Needed 100,000 times a year: a shaft for a blower motor whose rotor hangs from one end, over the stator, and drives the wheel directly, so that the shaft itself passes next to no torque. Along the axis from the wheel's mid-plane, in mm, three 608 bearings (8 bore, inner ring 12.5 outside) lie from -56.5 to -49.5, 16 to 23 and 57 to 64, and the rotor's aluminium hub, bored 10, from 25 to 52; left of the first bearing come a 7.5 long spring that preloads the first two with 31 N, a 0.5 shim and a 0.7 thick E-clip of size 6, and the ends have room to ±69. The field pulls the rotor sideways at +1 with an estimated 370 N per mm off centre, in an air gap of 0.35, and the hub warms by 80 K.

Bending is the main load. Even if the rotor moved through the whole air gap, the pull would be 370 x 0.35 = 130 N. The weakest section is the 8 mm journal beside the collar, 22 mm from that force: 130 x 22 / 50 mm³ = 57 MPa. As the shaft turns, this stress reverses, so fatigue sets the limit, not yield. With a notch factor of 2.5 for the sharp corner at the collar it comes to 57 x 2.5 = 143 MPa, still well below the 250 MPa or so that C45 bears in reversed bending.

I cold form the shaft from wire and grind the journals. Turned from 12 mm bar, about half the steel would become chips, which counts at this volume.

The 12 mm collar stops the rotor's hub and rests on the middle bearing's inner ring. The long journal is 7.99 mm, so that both motor bearings slide on and the spring can preload them. The short one is 8.005 mm, for a press fit. Between them, a 10.09 mm knurl grips the hub with 0.09 mm of interference. Beyond the hub, a 9.8 mm shank ends in a shoulder for the third bearing.

The model, in build123d:

```python
"""Shaft. The rotor's hub is pressed up to the collar, whose other face lies on a bearing."""

from build123d import *

BELL_HUB = (25, 52)
TUBE = (-64, 23)
SHAFT_D = 8
KNURL_D = 10
BEARING_W = 7
SPRING_L = 7.5
BEARINGS = (TUBE[0] + SPRING_L, TUBE[1] - BEARING_W, -TUBE[0] - BEARING_W)
SHAFT, SHANK_R, STOP_R, GROOVE_D, GROOVE_W, CLIP_T = (-67, 65), 4.9, 6, 6, 0.75, 0.7  # groove for DIN 6799 6
WASHER = 0.5
GROOVE_Z = TUBE[0] - WASHER - CLIP_T
HUB_PRESS = 0.09
JOURNALS = (SHAFT_D - 0.01, SHAFT_D + 0.005)  # g6, to slide under the spring's preload, and k5


def turned(*points):
    """A section of (r, z) points, revolved about z."""
    with BuildPart() as body:
        with BuildSketch(Plane.XZ):
            Polygon(*points, align=None)
        revolve(axis=Axis.Z)
    return body.part


def sleeve(inner, outer, start, end):
    return turned((inner, start), (outer, start), (outer, end), (inner, end))


long, short, knurl = JOURNALS[0] / 2, JOURNALS[1] / 2, (KNURL_D + HUB_PRESS) / 2
with BuildPart() as shaft:
    add(turned((0, SHAFT[0]), (long, SHAFT[0]), (long, TUBE[1]), (STOP_R, TUBE[1]), (STOP_R, BELL_HUB[0]),
               (knurl, BELL_HUB[0]), (knurl, BELL_HUB[1]), (SHANK_R, BELL_HUB[1] + 1), (SHANK_R, BEARINGS[2]),
               (short, BEARINGS[2]), (short, SHAFT[1]), (0, SHAFT[1])))
    ends = shaft.edges().filter_by(GeomType.CIRCLE).sort_by(Axis.Z)
    chamfer([ends[0], ends[-1]], 0.5)
    add(sleeve(GROOVE_D / 2, SHAFT_D, GROOVE_Z, GROOVE_Z + GROOVE_W), mode=Mode.SUBTRACT)

result = shaft.part
```
